This plate closes a robot's welded pedestal and carries the robot's cast base. 300 a year.

Datum: the swivel axis on the plate's upper face; x forward, y left.
- Below: a steel box, 660 mm square outside, with 10 mm walls, which it must close tightly.
- Above: the base, which reaches back to x = −376. Eight M20 screws at (±200, ±160) and (±115, ±192.5) enter the plate by 22 mm. Two 12 mm pins, pressed in at (195, 195) and (−195, −195), locate it.
- A cable loop hangs through a bush with a 190 mm spigot, centred at (−30, 0) and held by M6 screws at (−30, ±110).
- An M5 earth screw at (−80, −310).
- The base's room drains into the box.
- Tipping moment 7,800 N m at peak. The base must sit flat.

The M20 screws set the thickness: 23 mm of S235 takes their 22 mm, or 1.1 diameters, in through threads. The plate is plasma-cut with 2 mm of stock and faced after welding, which removes the distortion. Threads and pin holes follow, so the weld cannot move them.

At 760 mm square it stands 50 mm beyond the box for the weld, and 4 mm beyond the base's rear. Both rims are bevelled 1.5 mm.

The loop opening is 193 mm wide, because a plasma-cut hole needs play round a 190 spigot. It reaches 127 mm from the axis, while the nearest M20 lies at 224, so the load's way to the walls stays whole.

Eight 8 mm holes on a 290 mm circle drain the base. They are countersunk, so that sunk screws can hold the plate through them while it is faced.

The part in build123d (millimetres):

```python
"""Pedestal top."""

import math
from functools import cache
from typing import NamedTuple
from build123d import *

WAYS = {"+X": (1, 0, 0), "-X": (-1, 0, 0), "+Y": (0, 1, 0), "-Y": (0, -1, 0), "+Z": (0, 0, 1), "-Z": (0, 0, -1)}
PITCH = {3: 0.5, 4: 0.7, 5: 0.8, 6: 1, 8: 1.25, 10: 1.5, 12: 1.75, 20: 2.5}
CLEARANCE = {3: 3.4, 4: 4.5, 5: 5.5, 6: 6.6, 8: 9, 10: 11, 12: 13.5, 20: 22}
HEAD = {3: 5.5, 4: 7, 5: 8.5, 6: 10, 8: 13, 10: 16, 12: 18, 20: 30}
COUNTERBORE = {4: 8, 5: 10, 6: 11, 8: 15, 10: 18, 12: 20, 20: 40}
CENTRE = ((0, 0),)
TIGHT = 0.02
LEAD_IN = 0.5


def sign(way):
    return 1 if way[0] == "+" else -1


def back(way):
    return ("-" if way[0] == "+" else "+") + way[1]


def spot(way, level=0, a=0, b=0):
    """The plane that looks along way, at level on that axis and (a, b) on the other two."""
    origin = [a, b]
    origin.insert("XYZ".index(way[1]), level)
    return Plane(origin, x_dir=(0, 1, 0) if way[1] == "X" else (1, 0, 0), z_dir=WAYS[way])


def polar(radius, angle, at=(0, 0)):
    return at[0] + radius * math.cos(math.radians(angle)), at[1] + radius * math.sin(math.radians(angle))


def circle_of(count, d, start=0, at=(0, 0)):
    return tuple(polar(d / 2, start + k * 360 / count, at) for k in range(count))


def corners(a, b, at=(0, 0)):
    return tuple((at[0] + i * a / 2, at[1] + k * b / 2) for i, k in ((1, 1), (-1, 1), (-1, -1), (1, -1)))


def half_section(profile):
    """The face of a profile of (diameter, height) in the XZ plane."""
    points = [(d / 2, 0, z) for d, z in profile]
    return Face(Wire.make_polygon([p for p, q in zip(points, points[1:] + points[:1]) if p != q]))


def revolved(profile):
    return Solid.revolve(half_section(profile), 360, Axis.Z)


def outline(points):
    """The face of a polygon of (x, y), or (x, y, corner radius), that runs anticlockwise."""
    ends, arcs = [], []
    for before, here, after in zip([points[-1], *points], points, [*points[1:], points[0]]):
        p = Vector(here[:2])
        u, v = (Vector(before[:2]) - p).normalized(), (Vector(after[:2]) - p).normalized()
        radius, half = (*here, 0)[2], math.radians(u.get_angle(v)) / 2
        ends.append((p + u * (radius / math.tan(half)), p + v * (radius / math.tan(half))))
        if radius:
            arcs.append(Edge.make_three_point_arc(ends[-1][0], p + (u + v).normalized() * (radius / math.sin(half) - radius), ends[-1][1]))
    face = Face(Wire.combine(arcs + [Edge.make_line(a[1], b[0]) for a, b in zip(ends, ends[1:] + ends[:1]) if (a[1] - b[0]).length > 1e-6])[0])
    return face if face.normal_at().Z > 0 else -face


def oblong(a0, a1, b0, b1, radius=0):
    return outline([(a0, b0, radius), (a1, b0, radius), (a1, b1, radius), (a0, b1, radius)])


def laid_on(face, way, level):
    """A face drawn in (a, b), as the plane that looks along way sees it, and that plane."""
    plane = spot(way, level)
    if sum(plane.y_dir) < 0:
        face = face.rotate(Axis.X, 180)
    return face if face.normal_at().Z > 0 else -face, plane


class Bore(NamedTuple):
    """Round holes whose mouths look along way. cored: the hole that is there before; fit: to H7; sunk: a countersink's diameter."""
    name: str
    way: str
    mouth: float
    d: float
    depth: float
    points: tuple = CENTRE
    cored: float = 0
    fit: bool = False
    through: bool = False
    lead_in: bool = True
    past_reamer: float = 1
    sunk: float = 0

    @property
    def rim(self):
        return self.sunk or self.d + 2 * LEAD_IN * (self.fit and self.lead_in)

    @property
    def drill(self):
        return round(self.d, 1) - 0.25 * self.fit

    def cutters(self):
        top = [(0, 0), (self.rim, 0), (self.d, (self.d - self.rim) / 2)]
        floor = [(self.d, -self.depth), (0, -self.depth)]
        if self.fit and self.d <= 25 and not self.through:
            drilled = self.depth + self.past_reamer
            floor[1:] = [(self.drill, -self.depth), (self.drill, -drilled), (0, -drilled - 0.3 * self.drill)]
        return [spot(self.way, self.mouth, *p) * revolved(top + floor) for p in self.points]


class Thread(NamedTuple):
    """Tapped holes. drilled: the depth of the core hole, if it runs on as a passage."""
    name: str
    way: str
    mouth: float
    d: float
    depth: float
    points: tuple = CENTRE
    through: bool = False
    fine: float = 0
    drilled: float = 0

    @property
    def pitch(self):
        return self.fine or PITCH[self.d]

    @property
    def core_depth(self):
        return self.drilled or self.depth + (0 if self.through else 3 * self.pitch)

    def cutters(self):
        core = self.d - self.pitch
        floor = [(0, -self.depth)] if self.through else [(core, -self.depth), (core, -self.core_depth), (0, -self.core_depth - 0.3 * core)]
        return [spot(self.way, self.mouth, *p) * revolved([(0, 0), (self.d, 0), (self.d, -self.depth), *floor]) for p in self.points]

    def listed(self):
        return [thread(spot(self.way, self.mouth, *p), self.d, self.pitch, 0, -self.depth) for p in self.points]


class Screws(NamedTuple):
    """ISO 4762 screws whose heads look along way and bear at seat; the tapped piece begins at face."""
    name: str
    d: int
    length: int
    way: str
    seat: float
    face: float
    points: tuple = CENTRE

    @property
    def grip(self):
        return abs(self.seat - self.face)

    def holes(self, from_behind=False):
        way, mouth = (back(self.way), self.face) if from_behind else (self.way, self.seat)
        return Bore(self.name + " holes", way, mouth, CLEARANCE[self.d], self.grip, self.points, through=True)

    def sinks(self, depth):
        return Bore(self.name + " seats", self.way, self.seat + sign(self.way) * depth, COUNTERBORE[self.d], depth, self.points)

    def threads(self, through=0):
        return Thread(self.name + " threads", self.way, self.face, self.d, through or math.ceil(self.length - self.grip + 2 * PITCH[self.d]), self.points, bool(through))

    def copies(self, *frames):
        return [frame * spot(self.way, self.seat, *p).location * make_screw(self.d, self.length) for frame in frames for p in self.points]


def thread(plane, d, pitch, start, end, male=False):
    return {"male": male, "d": d, "pitch": pitch, "from": list(plane.origin + plane.z_dir * start), "to": list(plane.origin + plane.z_dir * end)}


PEDESTAL_TOP = (760, 23)
PEDESTAL_STOCK = 2  # the top is faced after welding
PEDESTAL_BEVEL = 1.5  # on the plate's plasma-cut rims, upper and lower
BUSH_AT = (-30, 0)
BUSH_PLAY = 3
BUSH_SPIGOT = 190
BUSH_HEIGHT = 32
BUSH_WASHER = (6.4, 18, 1.6)
BUSH_SCREWS = Screws("Loop bush screw", 6, 45, "+Z", BUSH_HEIGHT + BUSH_WASHER[2], 0, circle_of(2, 220, 90))
BASE_BOLTS = Screws("Base bolt", 20, 55, "+Z", 33, 0, corners(400, 320) + corners(230, 385))
BASE_DOWELS = ((195, 195), (-195, -195))  # a round dowel and a diamond pin
BASE_DOWEL = (12, 40, 15)  # diameter, length, and the length that is pressed in
EARTH_LUG = (10, 20, 1)
EARTH_SCREWS = tuple(Screws("Earth screw", 5, 10, way, face + sign(way) * EARTH_LUG[2], face, (at,)) for way, face, at in (("-X", -244, (-60, 150)), ("+Z", 37, (-80, -202)), ("+Z", 0, (-80, -310))))
INNER_EARTH, FOOT_EARTH, PEDESTAL_EARTH = EARTH_SCREWS


def turn(profile, axis="Z", at=(0, 0), mode=Mode.ADD):
    plane = spot("+" + axis, 0, *at)
    revolve(plane * half_section(profile), Axis(plane.origin, plane.z_dir), mode=mode)


def rod(profile, axis="Z", at=(0, 0), mode=Mode.ADD):
    turn([(0, profile[0][1]), *profile, (0, profile[-1][1])], axis, at, mode)


def machine(*cuts):
    for cut in cuts:
        add(cut.cutters(), mode=Mode.SUBTRACT)


def bevelled_plate(face, way, level, thickness, bevel, *cuts):
    face, plane = laid_on(face, way, level)
    with BuildPart() as part:
        extrude(plane * face, thickness)
        chamfer(part.faces().filter_by(plane).edges(), bevel)
        machine(*cuts)
    return part.part


PEDESTAL_DRAINS = Bore("Drain holes", "+Z", PEDESTAL_STOCK, 8, PEDESTAL_STOCK + PEDESTAL_TOP[1], circle_of(8, 290), through=True, sunk=30)  # sunk screws hold the top by them for facing
PEDESTAL_HOLES = (BASE_BOLTS.threads(through=PEDESTAL_TOP[1]), Bore("Dowel holes", "+Z", 0, BASE_DOWEL[0] - TIGHT, PEDESTAL_TOP[1], BASE_DOWELS, fit=True, through=True), PEDESTAL_EARTH.threads(),
                  BUSH_SCREWS.threads()._replace(points=tuple((BUSH_AT[0] + x, BUSH_AT[1] + y) for x, y in BUSH_SCREWS.points)))
LOOP_OPENING = Bore("Loop opening", "+Z", 0, BUSH_SPIGOT + BUSH_PLAY, PEDESTAL_TOP[1], (BUSH_AT,), through=True)


def square(across, radius):
    return oblong(-across / 2, across / 2, -across / 2, across / 2, radius)


TOP_OUTLINE = square(PEDESTAL_TOP[0], 8)


def hex_socket(d, top, depth):
    extrude(Pos(0, 0, top) * outline(list(circle_of(6, d))), -depth, mode=Mode.SUBTRACT)


@cache
def make_screw(d, length):
    with BuildPart() as part:
        rod([(d - 1.2, -length), (d, 0.6 - length), (d, 0), (HEAD[d], 0), (HEAD[d], 0.9 * d), (HEAD[d] - 0.18 * d, d)])
        hex_socket(0.92 * d, d, 0.55 * d)
    return part.part


result = bevelled_plate(TOP_OUTLINE, '-Z', 0, PEDESTAL_TOP[1], PEDESTAL_BEVEL, *PEDESTAL_HOLES, PEDESTAL_DRAINS, LOOP_OPENING)
```
